The battery of a small robot car sits in a closed case on the left of the chassis. Design the lower half. Datum: the plate's top at mid-wheelbase; x left, y rearward, z up.

- Pack: three cells in a triangle, 37.6 wide, 69 long, 35.1 mm high, 155 g, lying along y. It must not rattle.
- Lid: takes over at z = 27 with the same outline, screwed at (10, -30.5) and (40.5, 61).
- Plate: 2.7 mm holes at those two places and at (28.5, 61).
- A 4 mm shaft turns along x = 0, 16.5 mm up.
- A gear cover, open toward the case, fills y = 46.3 to 59.6 up to x = 22.9. The case must close it. Its front is open too, below a roof at z = 32.3 to 33.5.
- A steering arm sweeps up to y = -34.8. Limits elsewhere: x = 50, y = 70.
- The case comes out sideways, to the left, with the rear left wheel off.
- Leads need room behind the pack.
- 100 a year.

An L-shaped box with screw columns, at 100 a year, doesn't repay a mould. I sinter it in PA12 with walls and floor of 1.6 mm.

It spans x = 3.5 to 45.5, which leaves 1.5 mm to the turning shaft and 1.2 mm of width over the pack. Behind the pack, the short inner wall leaves 1.4 mm for a squeezed foam pad that stops rattling. The rear inner corner is cut away at x = 23.5 and y = 45.6. Its side wall then stands 0.6 mm from the gear cover's open edge and closes it, while the remaining rear part holds the leads. The notch's inner corner is rounded by 1 mm, the outline's other corners by 2 mm. It is the lid that needs this: a 2 mm rounding would pass the front corner of the gear cover's roof by only 0.09 mm, less than sintering holds. A rounding of 1 mm leaves 0.5 mm. The lower half ends below that roof and clears it either way, but takes the same rounding to keep the lid's outline. I ask the lid's designer for 1 mm at this corner too.

Three columns, 7.6 mm across, take thread-forming screws from the plate, and two of them take the lid's from above. The front column stands outside the front wall, as inside it would push the pack back and lengthen the case. The underside is flat, so the case slides straight out. A small toe, 1.5 mm proud, finishes the rear outer corner.

CAD program (FreeCAD, mm):

```python
"""Battery case."""

import FreeCAD as App
import Part
from FreeCAD import Vector

FLOOR_Z = 21  # top of the chassis plate
PILOT = 1.9
BAY_X, BAY_Y, BAY_WALL = (3.5, 45.5), (-28, 66), 1.6
BAY_SEAM_Z = 48
BAY_NOTCH = (23.5, 45.6)  # room for the gear cover
BAY_POSTS = [(10, -30.5), (40.5, 61)]  # lid screws
BAY_FEET = [*BAY_POSTS, (28.5, 61)]
BAY_TOE = (1.5, 6, 4)
Z = Vector(0, 0, 1)


def outline(points, z):
    """A face at height z through right-angled (x, y) corners; the third number rounds that corner."""
    arcs = []
    for i, (x, y, radius) in enumerate(points):
        corner = Vector(x, y, z)
        before = (Vector(*points[i - 1][:2], z) - corner).normalize()
        after = (Vector(*points[(i + 1) % len(points)][:2], z) - corner).normalize()
        middle = corner + (before + after) * (radius * (1 - 0.5 ** 0.5))
        arcs.append((corner + before * radius, middle, corner + after * radius))
    edges = []
    for i, (start, middle, end) in enumerate(arcs):
        edges.append(Part.Arc(start, middle, end).toShape())
        edges.append(Part.LineSegment(end, arcs[(i + 1) % len(arcs)][0]).toShape())
    return Part.Face(Part.Wire(edges))


def cylinders(centres, d, start, end):
    return [Part.makeCylinder(d / 2, end - start, Vector(x, y, start)) for x, y in centres]


def boss(shape, centres, d, start, end):
    return shape.fuse(cylinders(centres, d, start, end)).removeSplitter()


def bore(shape, centres, d, start, end):
    return shape.cut(cylinders(centres, d, start, end))


def bay_plan(inset, z):
    (a, b), (front, back), (notch_x, notch_y) = BAY_X, BAY_Y, BAY_NOTCH
    corners = [
        (a + inset, front + inset),
        (b - inset, front + inset),
        (b - inset, back - inset),
        (notch_x + inset, back - inset),
        (notch_x + inset, notch_y - inset),
        (a + inset, notch_y - inset),
    ]
    radii = [2, 2, 2, 2, 1, 2]  # the notch's inner corner is tighter, so that the lid clears the gear cover's roof
    return outline([(*c, max(r - inset, 0.5)) for c, r in zip(corners, radii)], z)


side, (out, long, high) = BAY_X[1], BAY_TOE
case = bay_plan(0, FLOOR_Z).extrude(Z * (BAY_SEAM_Z - FLOOR_Z))
case = case.makeChamfer(0.4, [e for e in case.Edges if e.CenterOfMass.z > BAY_SEAM_Z - 0.01])

toe = [
    (side - 2, FLOOR_Z),
    (side + out, FLOOR_Z),
    (side + out, FLOOR_Z + high - out),
    (side, FLOOR_Z + high),
    (side - 2, FLOOR_Z + high),
]
toe = Part.makePolygon([Vector(x, BAY_Y[1], z) for x, z in toe + toe[:1]])
case = case.fuse(Part.Face(toe).extrude(Vector(0, -long, 0))).removeSplitter()

case = case.cut(bay_plan(BAY_WALL, FLOOR_Z + BAY_WALL).extrude(Z * (BAY_SEAM_Z - FLOOR_Z - BAY_WALL)))

# columns for the screws of lid and plate
case = boss(case, BAY_FEET, 7.6, FLOOR_Z, BAY_SEAM_Z)
case = bore(case, BAY_FEET, PILOT, FLOOR_Z, FLOOR_Z + 7)
case = bore(case, BAY_POSTS, PILOT, BAY_SEAM_Z - 7, BAY_SEAM_Z)

result = case.removeSplitter()
Part.show(result)
```
